A tracked robot's hull needs a top that carries superstructures and gives access to the inside. Places are x right and y forward from the robot's middle, in mm.

1. It is welded onto steel walls, outer faces 540 apart, inner faces 534, from y -583 to 623, and at its ends onto the hull's nose and stern plates.
2. Two lids are held by M8 screws at 100 pitch: 18 round a 500 x 400 rectangle centred on y 402, and 20 round a 500 square centred on y -312.
3. The same threads hold superstructures of 250 kg on four feet or more; reckon with three times the weight over bumps.
4. A battery tray 458 x 292 passes through in front, and a gearmotor 464 long at the rear.
5. A connector plate centred on (170, 74) has six M5 screws at x ±62, y 0 and ±87 from its centre. Its fittings fill 90 x 146 below it.
6. Gaskets seal on the top face, outdoors.

The threads set the thickness. At 8 mm an M8 screw engages over its full diameter in the plate itself, so no nuts or inserts are needed under 38 screws. S235 welds readily to the walls.

With four feet, a bump puts 1.8 kN on each. Thirty of the screws stand about 17 mm in from a wall or end plate, which gives 31 N m. Spread over 100 mm of rim, that is 29 MPa. The other eight, at x ±50 and ±150 on the plate between the lids, can't be relied on for such feet. With four feet at x ±150, the two beside the connector opening put 2 x 1.84 kN x 117 mm = 430 N m on the 138 mm of plate left there: about 290 MPa, over the 235 at which S235 yields. Feet must go on the thirty only.

The openings' edges lie 14 mm inside the screw lines. That leaves 472 x 372 in front and 472 x 472 at the rear, enough for tray and gearmotor, and a flat rim about 34 mm wide for the gaskets. The 292 mm of plate between them ties the walls together and has the connector opening, 104 x 154.

The blank is laser-cut. The threaded holes are drilled and tapped after welding, so distortion doesn't shift their pattern. It weighs about 15 kg.

The part in CadQuery (millimetres):

```python
"""Deck."""

import cadquery as cq

HULL_HALF = 270
DECK = 8
NOSE_Y = 623
DECK_REAR = -583
LID_GRID = 100
LID_RIM = 14
LID_SCREW_X = 250
FRONT_LID, REAR_LID = (402, 4), (-312, 5)  # middle, and grid steps along the hull
PANEL_AT = (170, 74)
PANEL_OPENING = (104, 154)
PANEL_SCREWS = [(x, y) for x in (-62, 62) for y in (-87, 0, 87)]


def lid_screws(lid):
    """Screw places round a lid, from its middle."""
    steps, columns = lid[1], 2 * LID_SCREW_X // LID_GRID
    return [(i * LID_GRID - LID_SCREW_X, (j - steps / 2) * LID_GRID) for j in range(steps + 1) for i in range(columns + 1) if i in (0, columns) or j in (0, steps)]


def lid_opening(lid):
    return 2 * (LID_SCREW_X - LID_RIM), lid[1] * LID_GRID - 2 * LID_RIM


def shifted(points, by):
    return [(x + by[0], y + by[1]) for x, y in points]


def opening(size, at):
    return (
        cq.Workplane("XY")
        .box(*size, DECK, centered=(True, True, False))
        .edges("|Z")
        .fillet(6)
        .translate((*at, 0))
    )


DECK_LID_HOLES = [p for lid in (FRONT_LID, REAR_LID) for p in shifted(lid_screws(lid), (0, lid[0]))]

deck = (
    cq.Workplane("XY")
    .box(2 * HULL_HALF, NOSE_Y - DECK_REAR, DECK, centered=(True, True, False))
    .translate((0, (NOSE_Y + DECK_REAR) / 2, 0))
)
for lid in (FRONT_LID, REAR_LID):
    deck = deck.cut(opening(lid_opening(lid), (0, lid[0])))
deck = deck.cut(opening(PANEL_OPENING, PANEL_AT))

deck = (
    deck.faces(">Z")
    .workplane(origin=(0, 0, DECK))
    .pushPoints(DECK_LID_HOLES)
    .hole(8)
    .faces(">Z")
    .workplane(origin=(0, 0, DECK))
    .pushPoints(shifted(PANEL_SCREWS, PANEL_AT))
    .hole(5)
)

result = deck
```
